Below a drone's lower deck hangs a closed bay for small goods. This is its upper part, the walls and the top; 300 a year. Datum: centre of the deck's underside, y aft, z up.

- Deck: M4 nuts at (±74, ±104). Screw heads 2.2 mm high and 7.6 mm across stand down at (±62, ±204). Cable openings 70 (x) by 24 mm at y ±176.
- Posts pass down: 20 mm at y −138, 11 mm at y 138.
- Tank screws with 8.5 mm heads must pass up at (±80, ±56).
- Body covers surround the top 42 mm. Their opening is 193 mm wide at y ±149 and narrows to 150 mm at y ±208.
- A tray, hung from the posts, closes the bay from below. Its rim is at z −152 and slips over yours.

Only the shell's own weight and knocks load it. It sees sun, rain and fertiliser.

With the tray hung from the posts, the shell is a cover and carries no cargo. I mould it in ASA, which keeps its strength in sunlight, with a 2.5 mm wall.

It is an open box, 160 mm deep and drawn off the core upward, with 1° of draft. The plan follows the covers' opening: 188 mm wide, narrowing to 146 mm at the ends, and 412 mm long at the top. Shallow flutes along the sides break up the long flat walls. The lowest 8 mm stands inside the tray's rim, which locates the two but doesn't keep out running water.

The top lies flat on the deck on four M4 screws. It is pierced for both posts and the cables, and has 10 mm reliefs for the deck's screw heads. The tank screws get 9 mm holes, so their heads pass and the tank can come off with the shell in place. A raised panel 62 mm wide marks the front.

The model, in FreeCAD:

```python
"""Bay shell."""

import math

import FreeCAD as App
import Part
from FreeCAD import Vector

ARM_Z = 623                     # arm axes over the skids
CLEAR = {3: 3.4, 4: 4.5, 5: 5.5, 6: 6.6, 8: 9.0}
FRAME_H = 72
DECK_T = 3.04
FRAME_Z0 = ARM_Z - FRAME_H / 2
BELLY_Z = FRAME_Z0 - DECK_T
DECK_Y = 214
BEAM_SCREW = 10
CROSS_SCREWS = (-62, 62)
POST_Y = 138
POST_SPIGOT = 11
SLING_POST_D = 20
BAY_SCREWS = [(x, y) for x in (-74, 74) for y in (-104, 104)]
TANK_SCREWS = [(x, y) for x in (-80, 80) for y in (-56, 56)]
BAY_PLAN, BAY_CORNER, BAY_WALL, BAY_DRAFT = [(94, 148), (73, 206)], 10, 2.5, 1
BAY_STEP = 432
BAY_LAP = 8
BAY_FLUTE = (78, 94, 5)
BAY_PANEL, BAY_PANEL_Z = (62, 2), (413, 516)      # raised on the front, across the seam


def rounded_outline(corners, by=0.0, z=0.0):
    """A wire at height z from counterclockwise corners (x, y, radius), moved inward."""
    arcs = []
    for i, (x, y, r) in enumerate(corners):
        corner = Vector(x, y, 0)
        last, following = corners[i - 1], corners[(i + 1) % len(corners)]
        before = (Vector(last[0], last[1], 0) - corner).normalize()
        after = (Vector(following[0], following[1], 0) - corner).normalize()
        middle = (before + after).normalize()
        half = before.getAngle(after) / 2
        centre = corner + middle * (r / math.sin(half))
        start = (corner + before * (r / math.tan(half)) - centre).normalize()
        end = (corner + after * (r / math.tan(half)) - centre).normalize()
        convex = before.cross(after).z < 0
        radius = r - by if convex else r + by
        centre.z = z
        arcs.append([centre + d * radius for d in (start, middle * -1, end)])
    edges = []
    for i, arc in enumerate(arcs):
        edges.append(Part.Arc(*arc).toShape())
        edges.append(Part.LineSegment(arc[2], arcs[(i + 1) % len(arcs)][0]).toShape())
    return Part.Wire(edges)


def quartered(corners):
    """A whole outline from the corners of its first quadrant, listed from +x to +y."""
    half = corners + [(-x, y, r) for x, y, r in reversed(corners)]
    return half + [(x, -y, r) for x, y, r in reversed(half)]


def drafted(corners, by, height, draft, edge=0.0):
    """The outline, moved inward, drawn up with draft, its far edge rounded."""
    lean = height * math.tan(math.radians(draft))
    solid = Part.makeLoft([rounded_outline(corners, by), rounded_outline(corners, by + lean, height)], True, True)
    if edge:
        solid = solid.makeFillet(edge, [e for e in solid.Edges if e.CenterOfMass.z > height - 0.01])
    return solid


def rounded_box(xs, ys, corner):
    return [(xs[i], ys[j], corner) for i, j in ((0, 0), (1, 0), (1, 1), (0, 1))]


def bay_outline():
    (side, shoulder), (end, tip), (y0, y1, deep) = *BAY_PLAN, BAY_FLUTE
    return quartered([(side - deep, y0, 12), (side, y1, 12), (side, shoulder, 2 * BAY_CORNER), (end, tip, BAY_CORNER)])


def bay_panel():
    (wide, proud), tip = BAY_PANEL, BAY_PLAN[1][1]
    return rounded_box((-wide / 2, wide / 2), (-tip - proud, 20 - tip), 4)


SHELL_H = BELLY_Z - BAY_STEP + BAY_LAP
BAY_SPREAD = SHELL_H * math.tan(math.radians(BAY_DRAFT))


def bay_shell_body(wall=0.0):
    """Its rim lies on z = 0."""
    body = drafted(bay_outline(), wall - BAY_SPREAD, SHELL_H - wall, BAY_DRAFT, 4 - wall)
    panel = drafted(bay_panel(), wall - BAY_SPREAD, BAY_PANEL_Z[1] - BAY_STEP + BAY_LAP - wall, BAY_DRAFT)
    return body.fuse(panel).removeSplitter()


BAY_SHELL_HOLES = [(x, y, CLEAR[4]) for x, y in BAY_SCREWS] + [(0, s * POST_Y, d + 0.8) for s, d in ((-1, SLING_POST_D), (1, POST_SPIGOT))] + [(x, y, 9) for x, y in TANK_SCREWS]


def bay_shell_windows():
    z = SHELL_H - BAY_WALL
    windows = [Part.makeCylinder(d / 2, BAY_WALL, Vector(x, y, z)) for x, y, d in BAY_SHELL_HOLES]
    for y in (-POST_Y - 38, POST_Y + 38):      # cable ways
        way = rounded_outline(rounded_box((-35, 35), (y - 12, y + 12), 10), z=z)
        windows.append(Part.Face(way).extrude(Vector(0, 0, BAY_WALL)))
    for x in CROSS_SCREWS:     # room for the frame's screw heads
        for s in (-1, 1):
            windows.append(Part.makeCylinder(5, BAY_WALL, Vector(x, s * (DECK_Y - BEAM_SCREW), z)))
    return windows


result = bay_shell_body().cut(bay_shell_body(BAY_WALL)).cut(bay_shell_windows()).removeSplitter()
Part.show(result)
```
